A belt module is open on top, and adhesive drips must not reach its belt and rail. Cover the slot. Datum: the top faces of the two end stops, midway between them.

The stops are 19 mm wide and 1,587 mm apart on centres. Each has M4 threads at ±23 mm across and an upward-open recess 34 mm wide in its middle. Pulley blocks stand at ±816 mm.

A carriage travels underneath. Its belt plates reach to 7.9 mm below datum, and their screw heads to 2.9 mm below, between 17.7 and 26.3 mm from the middle. Its necks pass upward from ±30 mm, and a saddle runs 6.5 mm above datum. With the carriage at +600 mm, a 4 mm key must reach screws at ±22 mm across, 23 and 59 mm to each side of it. Twenty a year.

Sag decides the section. A flat 1.52 mm strip would hang down about 31 mm over the 1,568 mm between the stops if its ends could draw in. Held firmly, it would still stretch and sag by more than 4 mm, onto the screw heads.

I add a hollow keel, 32 mm wide and 5.5 mm deep, which raises the stiffness to about 1,000 mm⁴. The sag is then wL⁴/384EI = 0.9 mm, with the end screws holding the strip flat on the stops. The keel runs between the screw heads and 2.4 mm above the belt plates, so it stays clear.

A thin closed hollow of constant section asks for extrusion, in 6063. Twenty strips are only 33 m a year, little for a die of its own; that is the price of the shape.

The strip is 58 mm wide, 1 mm clear of each neck, and 1,631 mm long. It has four 4.5 mm holes for its screws and eight 5.5 mm holes beside the keel for the key.

CAD program (CadQuery, mm):

```python
"""Cover strip. Its keel carries it from end stop to end stop, clear of the belt's clamps."""

import cadquery as cq


def both(a):
    return (-a, a)


def grid(us, vs):
    return [(u, v) for u in us for v in vs]


def corners(u, v):
    return grid(both(u), both(v))


T1 = 1.52
T19 = 19.05
CLEAR = {3: 3.4, 4: 4.5, 5: 5.5, 6: 6.6, 8: 9, 10: 11, 12: 13.5}
BUFFER = (22, 19, 6)  # diameter, length, stud; two stand at each end of a module and give 10
MODULE_LENGTH = 1632
BRIDGE_STROKE = 1200
BRIDGE_OVERTRAVEL = 10
BELT_CARRIAGE = 310
BELT_CLAMP_Y = 41
BELT_CLAMP_SCREWS = corners(22, 18)
END_STOP_Y = (BRIDGE_STROKE + BELT_CARRIAGE + T19) / 2 + BRIDGE_OVERTRAVEL + BUFFER[1]
STRIP_SCREWS = both(23)
STRIP_WIDTH, STRIP_KEEL = 58, (32, 5.5)


def shifted(points, du=0, dv=0):
    return [(u + du, v + dv) for u, v in points]


def around(centres, pattern):
    return [point for centre in centres for point in shifted(pattern, *centre)]


def symmetric(half):
    return half + [(-u, v) for u, v in reversed(half)]


STRIP_SECTION = symmetric([(STRIP_KEEL[0] / 2, -STRIP_KEEL[1]), (STRIP_KEEL[0] / 2, 0), (STRIP_WIDTH / 2, 0), (STRIP_WIDTH / 2, T1)])
BELT_END_SCREWS = around(grid([0], both(BELT_CLAMP_Y)), BELT_CLAMP_SCREWS)

strip = (
    cq.Workplane("XZ")
    .polyline(STRIP_SECTION)
    .close()
    .moveTo(0, (T1 - STRIP_KEEL[1]) / 2)
    .rect(STRIP_KEEL[0] - 2 * T1, STRIP_KEEL[1] - T1)
    .extrude((MODULE_LENGTH - 1) / 2, both=True)
)

strip = (
    strip.copyWorkplane(cq.Workplane("XY", origin=(0, 0, T1)))
    .pushPoints(grid(STRIP_SCREWS, both(END_STOP_Y)))
    .hole(CLEAR[4])
    .pushPoints(shifted(BELT_END_SCREWS, 0, BRIDGE_STROKE / 2))
    .hole(CLEAR[5])  # the key's way to the belt's screws, with the carriage at +600
)

result = strip
```
